- Job: the right-hand lower frame member of a small utility vehicle; it carries half the engine and half the transaxle.
- Datum: x forward from the rear axle, heights from the ground, distances out from the centre line.
- Front end: meets a 32 mm cross tube at x 893, height 414, 255 out.
- Engine plate: 5 mm steel, top face at height 329, x 370 to 720, reaching 263 out.
- Transaxle plate: upright, outer face 89 out, x -96 to 74, from height 337 up.
- A 32 mm cross tube butts against its inner side at x -190, height 345.
- A 32 mm post stands on it at x 380, 255 out; a 25 mm brace at x 610.
- Load: half of a 36 kg engine at 3 g, 530 N, between post and front end, plus half of a 30 kg transaxle and half of the wheels' drive torque, 550 N·m (27 N·m from the 10 kW engine, times 3.1 in the belt drive and 13.25 in the gears).
- Mud and rain. 2,000 a year.

The engine plate and post want the rail 255 mm out, while the transaxle plate wants its inner face at 89 mm. One bent tube does both: 105 mm out at the back, 255 mm out under the engine, then up 69 mm to the cross tube.

I use S355 tube, 32 × 3 mm, sawn, bent, notched at the front, welded and powder coated. Its underside at 329 mm lies on the engine plate, and its side touches the transaxle plate.

Taking the 513 mm from post to front end as a simple span, 530 N in the middle gives 68 N·m. With a section modulus of 1,815 mm³ that is 37 MPa.

The transaxle is the harder load. Its 550 N·m of drive torque is held by the tail tube and the post, 570 mm apart, with 965 N at each. At the transaxle plate's front edge, 306 mm from the post, that makes 295 N·m. Half the transaxle's weight at 3 g, 441 N, can add 42 N·m. Together they give 186 MPa, a little over half of the 355 MPa at which the tube yields.

All bends have a 64 mm radius, so one tool makes them. They end 14 mm clear of the transaxle plate and 11 mm clear of the engine plate, which leaves both welds on straight tube. The rear end runs 25 mm past the tail tube's centre, so that joint can be welded all round.

The part in CadQuery (millimetres):

```python
"""Right rail. X runs forward from its rear end, Y down, and Z in toward the vehicle's centre line."""

import cadquery as cq

MAIN = (32, 3, 64)
SILL_Z = 414
RAIL_Y = 255
RAIL_Z = 345
TAIL_X = -190
TAIL_Y = 105
SEAT_X = 893
RAIL_RUN = [(TAIL_X - 25, TAIL_Y, RAIL_Z), (110, TAIL_Y, RAIL_Z), (310, RAIL_Y, RAIL_Z), (745, RAIL_Y, RAIL_Z), (SEAT_X, RAIL_Y, SILL_Z)]

d, wall, bend = MAIN

# The rail lies with its tail at the origin and its first run along X
points = [cq.Vector(x - RAIL_RUN[0][0], RAIL_Z - z, TAIL_Y - y) for x, y, z in RAIL_RUN]
centre = points[-1]

# The tube stops short of the cross tube's centre line
route = points[:-1] + [centre + (points[-2] - centre).normalized() * (d / 4)]
line = cq.Wire.makePolygon(route)
path = line.fillet(bend, line.Vertices()[1:-1])

# The end is notched to the cross tube
notch = cq.Workplane("XY", origin=centre.toTuple()).circle(d / 2).extrude(55, both=True)

result = (
    cq.Workplane("YZ")
    .circle(d / 2)
    .circle(d / 2 - wall)
    .sweep(cq.Workplane(obj=path))
    .cut(notch)
)
```
